Please design the upper case part of a micro servo: it closes the gear room, mounts the servo and holds the output's bearing. Datum: case centre, seam plane, z up. The frame's top face is also z 0, with a 23.5 x 12.5 mm opening and M2 screws at x ±14, y ±2.9.

- Output bush at x -5.4: 6.7 mm across, top at z 10.15, with a 7.4 mm flange from z 7.51 to 8.51. Horns turn above z 10.25.
- Output gear on that axis: 9.63 mm across, z 5.33 to 7.43. Below it turns a 9.8 mm wheel, z 1.33 to 2.53.
- Motor pinion at x 6.2: 2.4 mm across, up to z 1.15.
- Fixed gear pin at x 0.6: 1.2 mm, ending at z 9.1, with up to 53 N sideways. On it turn a 9.93 mm wheel, rising to z 5.2, and a 3.55 mm pinion up to z 7.51.
- Case screws, 1.2 mm, from below at x ±9.9, y ±4.5, tips at z 3.2.
- The middle case, 23 x 12.2, has four locating tongues 0.45 thick and 0.6 high, centred on its walls: two 8 mm long from y ±5 to ±5.45, and two 4 mm long from x ±10.4 to ±10.85.

Quantity: 500,000 a year.

The gears set the outline. The wide wheel on the pin ends at z 5.2, so the shoulder can stay at 6.4 mm with a 1.1 mm ceiling. Of the gears, only the output gear and the slim pinion reach higher. They get a round turret of 6.02 mm radius and an 8.2 mm wide lobe.

At this volume it is moulded in ABS. All openings draw along z, so the mould needs no slide.

The bush is pressed 0.04 mm tight from below, and its flange stops against the seat, so a pull on the horn cannot draw it out. The pin's upper end goes into a blind 1.2 mm socket in a 3 mm boss, because a pin held only at its foot would lean under 53 N.

Tabs 2 mm thick lie on the frame, with 2.2 mm holes for M2. The case screws form their thread in 1.0 mm pilot holes, cored up to the ceiling against sink marks. Rebates take the tongues with 0.03 mm of play a side.

The model, in CadQuery:

```python
"""Top cover. Here z counts from the servo's base: the seam plane, z 0 in the brief, lies at 16.5."""

import math
import cadquery as cq

LENGTH, WIDTH = 23, 12.2
UPPER_SEAM = 16.5
SHOULDER = 22.9
TOP_CORNER_R = 0.5
EDGE_R = 0.25
DRAFT = 0.5
WALL = 1.1
INSIDE_R = 0.3
ROUND_ROOM_R = 5.15  # the walls thin to this round the gears
TONGUE, TONGUE_HIGH, TONGUE_PLAY, SIDE_TONGUE_LONG, END_TONGUE_LONG = 0.45, 0.6, 0.03, 8, 4  # the middle case's tongues, which locate this cover
LEAD_IN, SMALL_LEAD_IN = 0.3, 0.15  # the small one where a bearing is too short to spare more
OVER_TABS, TAB_THICK, TAB_R = 32, 2, 1.4
HOLES_ALONG, HOLES_ACROSS, HOLE_D, HOLE_DRAFT = 28, 5.8, 2.2, 5
TURRET_R, TURRET_RIM, CROWN_TOP, CROWN_STEP = 6.02, 26.1, 26.7, 0.45
LOBE_WIDE, LOBE_END, LOBE_R, LOBE_BLEND, LOBE_DROP = 8.2, 3.7, 2.8, 1.2, 0.15
BLEND_R = 0.15  # at the foot of the turret and the roots of the tabs
TURRET_WALL, TURRET_CEILING = 1.05, 25.4
SCREW_PITCH = 0.4
SCREW_X, SCREW_Y = 9.9, 4.5
POST_R, CLEAR_D, PILOT_D = 1.45, 1.3, 1.0
CENTRES = 6
OUTPUT_X = -5.4
PIN_X = OUTPUT_X + CENTRES
END_PLAY, WHEEL_GAP, PAD_HIGH = 0.08, 0.25, 0.1
PRESS = 0.04
PIN_D = 1.2
PIN_LONG = 12
PIN_Z = 13.6
PIN_BOSS_D = 3
GEAR_1_Z, GEAR_1_FACE = UPPER_SEAM + PAD_HIGH + END_PLAY, 0.9
GEAR_2_Z, GEAR_2_FACE = GEAR_1_Z + GEAR_1_FACE + WHEEL_GAP, 1.2
GEAR_3_Z = GEAR_2_Z + GEAR_2_FACE + WHEEL_GAP
CLUTCH_HIGH = 2.3
OUTPUT_Z, OUTPUT_FACE = GEAR_3_Z + CLUTCH_HIGH + WHEEL_GAP, 2.1
PIN_SOCKET_Z = OUTPUT_Z + OUTPUT_FACE + 2 * END_PLAY
BUSH_D = 6.7
BUSH_Z = OUTPUT_Z + OUTPUT_FACE + END_PLAY
BUSH_FLANGE_D = 7.4
BUSH_FLANGE = 1.0
SCREW_PLACES = [(x, y) for x in (-SCREW_X, SCREW_X) for y in (-SCREW_Y, SCREW_Y)]


def level(z, x=0):
    return cq.Workplane("XY", origin=(x, 0, z))


def rounded_block(z, length, width, radius, height):
    """A block with rounded corners that narrows upward by the mould's draft."""
    return level(z).sketch().rect(length, width).vertices().fillet(radius).finalize().extrude(height, taper=DRAFT)


def cones(z, places, low_r, high_r, height):
    cone = cq.Solid.makeCone(low_r, high_r, height)
    return level(z).pushPoints(places).eachpoint(lambda place: cone.moved(place), True)


def corner_blocks(radius):
    """The four corners of the case, each reaching radius past its screw."""
    return (
        cq.Sketch()
        .rarray(LENGTH + 4, WIDTH + 4, 2, 2)
        .rect(LENGTH + 4 - 2 * (SCREW_X - radius), WIDTH + 4 - 2 * (SCREW_Y - radius))
        .reset()
        .vertices()
        .fillet(radius)
        .reset()
    )


def room_outline(z, inset=0):
    """The room inside the walls and screw posts, hollowed out round the gears."""
    room = (
        cq.Sketch()
        .push([(WALL, 0)])
        .rect(LENGTH, WIDTH - 2 * WALL)
        .reset()
        .face(corner_blocks(POST_R), mode="s")
        .push([(OUTPUT_X, 0), (PIN_X, 0)])
        .circle(ROUND_ROOM_R)
        .reset()
        .clean()
        .push([(-WALL, 0)])
        .rect(LENGTH, WIDTH, mode="i")
        .reset()
        .clean()
    )
    outline = room.faces().val().outerWire()
    # Rounded corners
    for amount in (-2 * INSIDE_R, 3 * INSIDE_R, -INSIDE_R - inset):
        outline = outline.offset2D(amount)[0]
    return level(z).newObject([outline.moved(cq.Location((0, 0, z)))])


def turret_outline(z, inset=0):
    """The round turret over the output gear, blended into the lobe over the pinion on the gear pin."""
    turret_r, half_wide, end = TURRET_R - inset, LOBE_WIDE / 2 - inset, LOBE_END - inset
    corner_x, corner_y = LOBE_END - LOBE_R, LOBE_WIDE / 2 - LOBE_R
    # The blend's centre, seen from the turret's
    reach, up = TURRET_R + LOBE_BLEND, LOBE_WIDE / 2 + LOBE_BLEND
    along = math.sqrt(reach**2 - up**2)
    blend_x = OUTPUT_X + along
    meet_x, meet_y = OUTPUT_X + turret_r * along / reach, turret_r * up / reach
    return (
        level(z)
        .moveTo(blend_x, -half_wide)
        .lineTo(corner_x, -half_wide)
        .tangentArcPoint((end, -corner_y), relative=False)
        .lineTo(end, corner_y)
        .tangentArcPoint((corner_x, half_wide), relative=False)
        .lineTo(blend_x, half_wide)
        .tangentArcPoint((meet_x, meet_y), relative=False)
        .threePointArc((OUTPUT_X - turret_r, 0), (meet_x, -meet_y))
        .tangentArcPoint((blend_x, -half_wide), relative=False)
        .close()
    )


def drafted(outline, z, amount, radius, inset=0):
    """The outline drawn up by amount, narrowing by the mould's draft, with its far end rounded."""
    foot = outline(z, inset).val()
    end = outline(z + amount, inset + amount * math.tan(math.radians(DRAFT))).val()
    return cq.Workplane(obj=cq.Solid.makeLoft([foot, end], True)).faces(">Z").edges().fillet(radius)


def foot_blend(upright, base):
    """The blend round the foot of an upright, as far as the base's flat top reaches."""
    top = base.faces(">Z")
    z = top.val().Center().z
    foot = cq.selectors.BoxSelector(
        (-OVER_TABS / 2, -WIDTH, z - 0.05), (OVER_TABS / 2, WIDTH, z + 0.05), boundingbox=True
    )
    return (
        level(z - WALL)
        .box(2 * OVER_TABS, 2 * WIDTH, WALL, centered=(True, True, False))
        .union(upright)
        .edges(foot)
        .fillet(BLEND_R)
        .intersect(top.wires().toPending().extrude(2 * BLEND_R, combine=False))
    )


def mouth(bore, z, way, size=SMALL_LEAD_IN, x=0):
    """The lead-in of a bore that runs from z upward (way 1) or downward (-1)."""
    return cq.Workplane(
        obj=cq.Solid.makeCone(bore / 2 + size, bore / 2 - size, 2 * size, cq.Vector(x, 0, z), cq.Vector(0, 0, way))
    )


ceiling, turret_low = SHOULDER - WALL, SHOULDER - 2 * EDGE_R
room_high, turret_foot = ceiling - UPPER_SEAM, ceiling - 2 * INSIDE_R

case = rounded_block(UPPER_SEAM, LENGTH, WIDTH, TOP_CORNER_R, SHOULDER - UPPER_SEAM).faces(">Z").edges().fillet(EDGE_R)

tabs = rounded_block(UPPER_SEAM, OVER_TABS, WIDTH, TAB_R, TAB_THICK).faces(">Z").edges().fillet(EDGE_R)
hole_places = [(x, y) for x in (-HOLES_ALONG / 2, HOLES_ALONG / 2) for y in (-HOLES_ACROSS / 2, HOLES_ACROSS / 2)]
hole_top_r = HOLE_D / 2 + TAB_THICK * math.tan(math.radians(HOLE_DRAFT))
tabs = tabs.cut(cones(UPPER_SEAM, hole_places, HOLE_D / 2, hole_top_r, TAB_THICK))
hole_rims = [edge for hole in tabs.faces(">Z").val().innerWires() for edge in hole.Edges()]
tabs = tabs.newObject(hole_rims).fillet(EDGE_R / 2)

# Turret and lobe, with their stepped crown
turret = drafted(turret_outline, turret_low, TURRET_RIM - turret_low, EDGE_R / 2)
lobe_crown = (
    turret_outline(TURRET_RIM, CROWN_STEP + 0.02)
    .extrude(CROWN_TOP - LOBE_DROP - TURRET_RIM)
    .faces(">Z")
    .edges()
    .fillet(EDGE_R)
)
crown = (
    level(TURRET_RIM, OUTPUT_X)
    .circle(TURRET_R - CROWN_STEP)
    .extrude(CROWN_TOP - TURRET_RIM)
    .faces(">Z")
    .edges()
    .fillet(EDGE_R)
)
cover = (
    case.union(tabs)
    .union(foot_blend(case, tabs))
    .union(foot_blend(turret, case))
    .union(turret)
    .union(lobe_crown)
    .union(crown)
)

# Gear room and rebates
cover = cover.cut(drafted(room_outline, UPPER_SEAM, room_high, INSIDE_R))
cover = cover.cut(drafted(turret_outline, turret_foot, TURRET_CEILING - turret_foot, INSIDE_R, TURRET_WALL))
rebates = (
    level(UPPER_SEAM)
    .rarray(1, WIDTH - 2 * WALL + TONGUE, 1, 2)
    .rect(SIDE_TONGUE_LONG + 2 * LEAD_IN, TONGUE + 2 * TONGUE_PLAY)
    .rarray(LENGTH - 2 * WALL + TONGUE, 1, 2, 1)
    .rect(TONGUE + 2 * TONGUE_PLAY, END_TONGUE_LONG + 2 * LEAD_IN)
    .extrude(TONGUE_HIGH + END_PLAY)
)
cover = cover.cut(rebates)

# Seat of the bush
seat = level(BUSH_Z + BUSH_FLANGE, OUTPUT_X)
cover = (
    cover.union(seat.circle(BUSH_FLANGE_D / 2 + 0.4).extrude(TURRET_CEILING - BUSH_Z - BUSH_FLANGE))
    .cut(level(BUSH_Z + BUSH_FLANGE, OUTPUT_X).circle((BUSH_D - PRESS) / 2).extrude(CROWN_TOP - BUSH_Z))
    .cut(mouth(BUSH_D - PRESS, BUSH_Z + BUSH_FLANGE, 1, x=OUTPUT_X))
    .cut(mouth(BUSH_D - PRESS, CROWN_TOP, -1, x=OUTPUT_X))
)

# Socket of the gear pin, a push fit without play
cover = (
    cover.union(level(PIN_SOCKET_Z, PIN_X).circle(PIN_BOSS_D / 2).extrude(TURRET_CEILING - PIN_SOCKET_Z))
    .cut(level(PIN_SOCKET_Z, PIN_X).circle(PIN_D / 2).extrude(PIN_Z + PIN_LONG + END_PLAY - PIN_SOCKET_Z))
    .cut(mouth(PIN_D, PIN_SOCKET_Z, 1, x=PIN_X))
)

# Pilot holes of the case screws, cored to the ceiling against sink
pilot_top_r = PILOT_D / 2 - room_high * math.tan(math.radians(DRAFT))
cover = cover.cut(cones(UPPER_SEAM, SCREW_PLACES, PILOT_D / 2, pilot_top_r, room_high))
cover = cover.cut(cones(UPPER_SEAM, SCREW_PLACES, CLEAR_D / 2, PILOT_D / 2 - 0.05, SCREW_PITCH))

result = cover
```
